A sewer camera of under 2 kg turns endlessly on a fixed spindle, its centre of mass about 80 mm in front of the lamp housing. All distances run forwards from the housing's face.

- Housing: a 54 mm bore for centring, with a seal cord round it out to 60.4 mm diameter. M3 screws come through from behind at ±32.5, ±12 mm.
- The camera's neck starts at 5. In it are a pressure seal 22 x 28 x 4, with its lip near 7.6, and two 20 x 32 x 7 bearings from 10 to 24.
- A fixed gear with a 17 mm hexagon bore lies from 24 to 28.5 and takes 1.8 N m.
- A slip ring, 12.5 mm across and 20 long, sits inside and ends at 31.5. Its leads come from the housing.
- The neck's four M2.5 screws, at ±29.5, ±25.5 mm, are driven from behind with the spindle in place.
- 10 m of water; 200 a year.

Seal and slip ring settle most of this part. The lip needs a hard, smooth land that won't rust, so the spindle is turned from 420 stainless, and the 22 mm land is hardened and ground together with the 20 mm bearing journal. A short taper between the two lets the lip slide on.

A 12.6 mm bore takes the slip ring. At the hexagon that leaves 2.2 mm of wall, ample for 1.8 N m. The bearings stand side by side, 7 mm between centres, so the camera's weight, 63 mm in front of their middle, makes 1.2 N m and loads each with up to 190 N.

The flange is 78 mm across and 4 mm thick, 1 mm clear of the turning neck. A 2.5 mm spigot centres it, and its face covers the seal cord. It is tapped M3 for the screws from behind. Four 8 mm notches in its rim let a key reach the neck's screws. A circlip groove in front of the hexagon keeps the gear on.

The model, in build123d:

```python
"""Camera spindle. z runs forwards, and the housing's face lies at z = 215; places given as a negative x lie at z = -x."""

import math
from build123d import *

AFT = (1, 0, 0)
FAR = (0, 1, 0)
UP = (0, 0, 1)
SIDES = (-1, 1)
CUT = Mode.SUBTRACT
BEARINGS = {608: (8, 22, 7), 6001: (12, 28, 8), 6002: (15, 32, 9), 6005: (25, 47, 12), 6801: (12, 21, 5), 6804: (20, 32, 7)}
CIRCLIPS = {8: (7.6, 0.8), 12: (11.5, 1), 16: (15.2, 1), 17: (16.2, 1)}  # DIN 471: groove, thickness
LAMP_FACE = -215
LAMP_WELL = (54, 9)
NECK_SCREWS = [(s * 29.5, k * 25.5) for s in SIDES for k in SIDES]
SPINDLE_FLANGE, SPINDLE_BORE, SPINDLE_HEX, SPINDLE_END, SEAL_22 = 78, 12.6, 17, -246.5, (22, 28, 4)
SPINDLE_SCREWS = [(s * 32.5, k * 12) for s in SIDES for k in SIDES]
PAN_BEARINGS = (-225, -232)
PAN_GEAR_X = -239.5
HEAD_GEAR_W = 4


def at(point, way=UP, spin=0):
    """A place whose z runs along way."""
    return Plane(point, x_dir=FAR if way[0] else AFT, z_dir=way).location * Rot(0, 0, spin)


def polar(radius, angle):
    return radius * math.cos(math.radians(angle)), radius * math.sin(math.radians(angle))


def circle_of(diameter, count, first=45):
    return [polar(diameter / 2, first + k * 360 / count) for k in range(count)]


def on_z(z, spots):
    return [(x, y, z) for x, y in spots]


def outline(points):
    """A closed outline through (u, v) or (u, v, corner radius)."""
    turn = sum(p[0] * q[1] - q[0] * p[1] for p, q in zip(points, [*points[1:], points[0]]))
    with BuildSketch() as sketch:
        Polygon(*[p[:2] for p in (points if turn > 0 else points[::-1])], align=None)
        for u, v, radius in (p for p in points if len(p) > 2 and p[2]):
            fillet(sketch.vertices().sort_by_distance((u, v, 0))[0], radius)
    return sketch.sketch


def discs(spots, diameter):
    with BuildSketch() as sketch:
        with Locations(*spots):
            Circle(diameter / 2)
    return sketch.sketch


def flats(across, sides):
    """A square or hexagon with a flat toward +v."""
    return outline(circle_of(across / math.cos(math.pi / sides), sides, 90 + 180 / sides))


def pad(sketch, axis, start, end, mode=Mode.ADD):
    """Extrudes a sketch between two places along an axis; it is drawn in (y, z), (x, z) or (x, y)."""
    plane, way = {"x": (Plane.YZ, AFT), "y": (Plane.XZ, FAR), "z": (Plane.XY, UP)}[axis]
    extrude(Pos(Vector(way) * min(start, end)) * plane.location * sketch, abs(end - start), dir=way, mode=mode)


def corners(profile):
    """(radius, z) of a turned section that is given as (diameter, z) or (diameter, z, chamfer)."""
    points, out = [Vector(p[0] / 2, p[1]) for p in profile], []
    for k, (point, given) in enumerate(zip(points, profile)):
        near = (points[k - 1], points[(k + 1) % len(points)])
        out += [point + (q - point).normalized() * given[2] for q in near] if len(given) > 2 else [point]
    return [(p.X, p.Y) for p in out]


def turned(profile):
    with BuildPart() as part:
        revolve(Plane.XZ * outline(corners(profile)), Axis.Z)
    return part.part


def holes(points, way, profile):
    """Holes of one section, given as (diameter, depth), in the face that looks along way."""
    tool = turned([(0, 0), *[(d, -depth) for d, depth in profile], *([(0, -profile[-1][1])] if profile[-1][0] else [])])
    with Locations(*[at(p, way) for p in points]):
        add(tool, mode=CUT)


def drilled(points, way, diameter, depth):
    holes(points, way, [(diameter, 0), (diameter, depth)])


def clip_groove(size, z, way):
    """Section points of a circlip's groove whose loaded flank is at z."""
    root, thick = CIRCLIPS[size]
    far = z + way * max(thick + 0.1, 1.1)
    return [(size, z), (root, z), (root, far), (size, far)]


def milled_end(across, sides, z0, z1):
    pad(discs([(0, 0)], 3 * across) - flats(across, sides), "z", z0, z1, CUT)


def spindle_profile():
    flange, gear = -LAMP_FACE + 4, -PAN_GEAR_X + HEAD_GEAR_W
    return [(SPINDLE_BORE, -LAMP_FACE - 2.5, 0.4), (LAMP_WELL[0] - 0.06, -LAMP_FACE - 2.5, 0.4), (LAMP_WELL[0] - 0.06, -LAMP_FACE), (SPINDLE_FLANGE, -LAMP_FACE), (SPINDLE_FLANGE, flange, 0.4), (SEAL_22[0], flange),
            (SEAL_22[0], -PAN_BEARINGS[0] - 1.2), (SEAL_22[0] - 0.8, -PAN_BEARINGS[0]), (20, -PAN_BEARINGS[0]), (20, gear, 0.4), *clip_groove(16, gear, 1)[1:], (16, -SPINDLE_END, 0.3), (SPINDLE_BORE, -SPINDLE_END)]


with BuildPart() as part:
    add(turned(spindle_profile()))
    milled_end(SPINDLE_HEX, 6, -PAN_BEARINGS[1] + BEARINGS[6804][2] - 0.2, -PAN_GEAR_X + HEAD_GEAR_W)
    drilled(on_z(4 - LAMP_FACE, SPINDLE_SCREWS), UP, 3, 4)  # M3
    drilled(on_z(4 - LAMP_FACE, NECK_SCREWS), UP, 8, 4)  # notches for the neck's screws

result = part.part
```
